Four operator fittings sit in the tail of a warehouse robot: main switch, reset key, service port and charging socket. This part holds them in a row behind a window in the frame. Datum: the window's centre, mm.

- Window: 215 × 57 in a 10 mm steel plate. The part lies on the plate's inner face.
- M5 threads in that plate at (±116, ±18).
- Fittings: standard 22 mm type to IEC 60947-5-1, each keyed against turning, with a ring nut 29 across in front and a body 40 square behind.
- Wires and fingers need at least 10 between the bodies.
- A push of 50 N on any fitting, and the twist of key and switch.
- Nothing larger than 12.5 may enter round its edges.
- 100 a year.

Four round holes in a row need only a flat plate. I laser-cut it from 3 mm 5052-H32 and anodise it black, since it shows through the window.

The fittings stand 52 mm apart. Their 40 mm bodies leave 12 mm between them, and the outer ring nuts end 92.5 mm from the centre, well inside the window. Each hole is 22.3 mm with the standard's 3.2 mm keyway, 24.1 mm across, which takes the twist of key and switch.

The plate is 250 mm long, so it laps the window at both ends, where four 5.5 mm holes take the screws. It is 56 mm high and leaves slits of 0.5 mm above and below.

For the push I treat the ends as free to tilt. 50 N on an inner fitting gives 2,750 N mm at its hole, where 32 mm of width remain: 2,750/(32 × 3²/6) = 57 MPa. The alloy yields at over three times that.

The part in build123d (millimetres):

```python
"""Control plate."""

from functools import cache
from build123d import *

CLEAR = {3: 3.4, 4: 4.5, 5: 5.5, 6: 6.6, 8: 9, 10: 11}  # clearance holes, ISO 273 medium


def four(x, y):
    return [(x, y), (-x, y), (-x, -y), (x, -y)]


def grid(across, rows, pitch, row_pitch=0):
    return [((i - (across - 1) / 2) * pitch, (j - (rows - 1) / 2) * row_pitch) for j in range(rows) for i in range(across)]


HATCH_R = 2
HOLDER_FLANGE, HOLDER_SCREWS = (250, 56, 10), four(116, 18)
STOP_HOLE = 22.3
PANEL_KEY = (3.2, 24.1)  # recess against turning, IEC 60947-5-1: width, and size across it and the hole
BRACKET_T = 3
CONTROLS = grid(4, 1, 52)  # main switch, reset key, service port and charging socket


def span(x0, x1, y0, y1, radius=0, mode=Mode.ADD):
    with Locations(((x0 + x1) / 2, (y0 + y1) / 2)):
        if radius:
            RectangleRounded(abs(x1 - x0), abs(y1 - y0), radius, mode=mode)
        else:
            Rectangle(abs(x1 - x0), abs(y1 - y0), mode=mode)


def holes(points, d):
    with Locations(*points):
        Hole(d / 2)


def block(length, width, z0, z1, radius=0, mode=Mode.ADD):
    with BuildSketch(Plane.XY.offset(z0)) as slab:
        span(-length / 2, length / 2, -width / 2, width / 2, radius)
    extrude(slab.sketch, amount=z1 - z0, mode=mode)


def panel_key(places, z0, z1, play=0, mode=Mode.ADD):
    """The key of a unit for a 22 mm panel hole, or its recess."""
    width, across = PANEL_KEY
    with Locations(*places), Locations((0, 0, z0)):
        Box(width - play, across - STOP_HOLE / 2 - play, z1 - z0, align=(Align.CENTER, Align.MIN, Align.MIN), mode=mode)


@cache
def make_control_plate():
    with BuildPart() as plate:
        block(*HOLDER_FLANGE[:2], 0, BRACKET_T, HATCH_R)
        holes(CONTROLS, STOP_HOLE)  # IEC 60947-5-1
        panel_key(CONTROLS, 0, BRACKET_T, mode=Mode.SUBTRACT)
        holes(HOLDER_SCREWS, CLEAR[5])
    return plate.part


result = make_control_plate()
```
